- The arm of a cymbal stand. It slides and rolls through a holder on the column, with a tilting joint at one end.
- The holder's sleeve is about 56 mm long and bored for a 15.9 mm tube.
- Datum: the end in the tilting joint. The joint's socket covers the first 31 mm, and a 4 mm spring pin crosses it right through, 12 mm from the datum.
- Sliding travel: about 300 mm, between that socket and a stop screw on the tail (4.2 mm tapping screw, 8 mm head).
- A rubber cap covers the last 12 mm of the tail.
- Loads: 10 N m of bending at the sleeve, and up to 1,700 N from a clamp pad anywhere along the travel.
- Indoor use, much handled. 20,000 a year.

Stock tube is straight, light and already the right diameter: S235, 15.9 x 1.2 mm, sawn, drilled and powder coated.

The length adds up from the travel: 31 mm in the socket, 300 mm of slide, 56 mm in the sleeve, 4 mm for half the stop's head, and 84 mm from the stop to the tail's end make 475 mm.

At the sleeve, 10 N m on a section modulus of 190 mm³ gives 53 MPa, well under the 235 MPa yield. The wall's resistance to dents under the pad is to be tested.

The stop's 3.3 mm pilot hole goes through one wall, on the tail side of the sleeve, where the cymbal's weight doesn't bend the tube. The pin's 4 mm hole goes through both walls.

The model, in CadQuery:

```python
"""Boom. z runs from the tail's end; the brief's datum, the end in the tilting joint, is at z = 475."""

import cadquery as cq

TUBE_D = 15.9
TUBE_WALL = 1.2
PIN_D = 4
PIN_AT = 12
DRUM_D = 56
NECK_L = 60
SOCKET_L = 31
REACH = 280
TAIL = 224
BOOM_TRAVEL = 300  # between the tilter's socket and the stop screw
STOP_HEAD = 8
STOP_PILOT = 3.3
DRUM_R = DRUM_D / 2
TUBE_END = NECK_L - SOCKET_L
BOOM_L = REACH - TUBE_END + TAIL
BOOM_IN = REACH - NECK_L - DRUM_R
STOP_AT = TAIL - (BOOM_TRAVEL - BOOM_IN) - DRUM_R - STOP_HEAD / 2
BOOM_HOLES = [(STOP_AT, STOP_PILOT, PIN_D), (BOOM_L - PIN_AT, PIN_D, TUBE_D + PIN_D)]
d = TUBE_D
length = BOOM_L
holes = BOOM_HOLES

result = cq.Workplane("XY").circle(d / 2).circle(d / 2 - TUBE_WALL).extrude(length)
for z, hole_d, depth in holes:
    drill = cq.Workplane("XZ", origin=(0, -d / 2, z)).circle(hole_d / 2).extrude(-depth)
    result = result.cut(drill)
```
